We need the upright that joins a welding gun's base to its robot bracket. One stands on each side of the gun, the second turned half round, so 240 a year.

Datum: middle of the top edge; x outward, y along the gun, z up.
- Base: rests on z = 0, with clearance holes for M10 at y = ±20, x = 0. A 6 mm dowel stands 7 mm out of it at x = 4, y = 0.
- Bracket: its face is at x = 10, with M10 threads at y = 0 and ±40, z = -19. For location it has a 6 mm hole at y = 52, z = -8 and a 6 mm slot at y = -52, z = -30, both 8.5 deep; on the second side they change places.
- Stay: a plate bolted up against z = -72 by two M8 screws at y = ±20.
- Transformer: its flank is at x = -11, and nothing may touch it.

Each side carries up to 900 N. Weld shop air, spatter and some water.

The bracket and the transformer leave 21 mm, so the side is a 20 mm plate of S235, 120 long and 72 high, milled on its joint faces and painted elsewhere. 900 N is little for three M10 screws; the holes settle the shape.

The bracket screws enter from the transformer's side, so their heads sink 10.5 mm and leave 9.5 mm of steel beneath. The top edge has M10 threads 18 deep and the bottom edge M8 threads 16 deep. Two dowels press into 5.97 mm holes, 106 mm apart on a diagonal, and stand out into the bracket.

The base's dowel enters a 6 mm hole, 8.5 deep. At x = 4 it misses the middle screw's counterbore, which ends at x = 0.5. On the centre line only 0.4 mm would remain between them.

The part in build123d (millimetres):

```python
"""Cradle side."""

import math
from build123d import *

LEAD_IN = 0.5  # chamfer at the mouth of every seat
DOWEL_PRESS = 0.03
G_EIGHTH, G_QUARTER, R_THREE_EIGHTHS = 9.728, 13.157, 16.662  # ISO 228 and ISO 7 pipe threads
PITCH = {3: 0.5, 4: 0.7, 5: 0.8, 6: 1, 8: 1.25, 10: 1.5, G_EIGHTH: 0.907, G_QUARTER: 1.337, R_THREE_EIGHTHS: 1.337}
TAP_DRILL = {3: 2.5, 4: 3.3, 5: 4.2, 6: 5, 8: 6.8, 10: 8.5, G_EIGHTH: 8.8, G_QUARTER: 11.8, R_THREE_EIGHTHS: 15.25}
CLEARANCE = {3: 3.4, 4: 4.5, 5: 5.5, 6: 6.6, 8: 9, 10: 11}
COUNTERBORE = {4: 8, 5: 9.5, 6: 11, 8: 15, 10: 18}
DRILL_POINT = 140
BRACKET_Z = -197
CRADLE_L = 120
CRADLE_T = 20
CRADLE_BOTTOM = -250
CRADLE_PITCH = 40
CRADLE_DOWELS, CRADLE_DOWEL_X = [(52, 11), (-52, -11)], 4  # either way from the middle screw; and outward on the top edge
DOWEL_REACH, DOWEL_ROOM = 7, 1.5  # how far the mounting's dowels stand out, and the depth to spare in their holes
BASE_TOP = -158
BASE_T = 20
BASE_BOTTOM = BASE_TOP - BASE_T
DOWEL_D = 6
X = Vector(1, 0, 0)
Z = Vector(0, 0, 1)
DOWN = (Align.CENTER, Align.CENTER, Align.MAX)
SIDES = (1, -1)


def facing(point, way):
    """A place whose z points along way."""
    return Plane(origin=point, z_dir=way).location


def block(xs, ys, zs, mode=Mode.ADD):
    with Locations((min(xs), min(ys), min(zs))):
        Box(*(abs(b - a) for a, b in (xs, ys, zs)), align=Align.MIN, mode=mode)


def hole(points, way, d, depth, point=False):
    """Holes whose mouths lie at points and look along way."""
    with Locations(*[facing(p, way) for p in points]):
        Cylinder(d / 2, depth, align=DOWN, mode=Mode.SUBTRACT)
        if point:
            with Locations((0, 0, -depth)):
                Cone(0, d / 2, d / 2 / math.tan(math.radians(DRILL_POINT / 2)), align=DOWN, mode=Mode.SUBTRACT)


def lead_in(points, way, d):
    with Locations(*[facing(p, way) for p in points]):
        Cone(d / 2 - LEAD_IN, d / 2 + LEAD_IN, 2 * LEAD_IN, align=DOWN, mode=Mode.SUBTRACT)


def seat(points, way, d, depth, point=False):
    hole(points, way, d, depth, point)
    lead_in(points, way, d)


def tapped(points, way, d, depth, drilled=None):
    """Blind tapped holes."""
    hole(points, way, d, depth)
    hole(points, way, TAP_DRILL[d], drilled or depth + 3 * PITCH[d], point=True)


def sunk(points, way, d, head_depth, depth):
    """Clearance holes, counterbored for cap screws."""
    hole(points, way, COUNTERBORE[d], head_depth)
    hole(points, way, CLEARANCE[d], depth)


with BuildPart() as side:
    block((-CRADLE_T / 2, CRADLE_T / 2), (-CRADLE_L / 2, CRADLE_L / 2), (CRADLE_BOTTOM - BASE_BOTTOM, 0))
    sunk([(-CRADLE_T / 2, k * CRADLE_PITCH, BRACKET_Z - BASE_BOTTOM) for k in (-1, 0, 1)], -X, 10, 10.5, CRADLE_T)
    tapped([(0, s * CRADLE_PITCH / 2, 0) for s in SIDES], Z, 10, 18)
    tapped([(0, s * CRADLE_PITCH / 2, CRADLE_BOTTOM - BASE_BOTTOM) for s in SIDES], -Z, 8, 16)
    seat([(CRADLE_T / 2, y, BRACKET_Z - BASE_BOTTOM + z) for y, z in CRADLE_DOWELS], X, DOWEL_D - DOWEL_PRESS, CRADLE_T)
    seat([(CRADLE_DOWEL_X, 0, 0)], Z, DOWEL_D, DOWEL_REACH + DOWEL_ROOM, point=True)

result = side.part
```
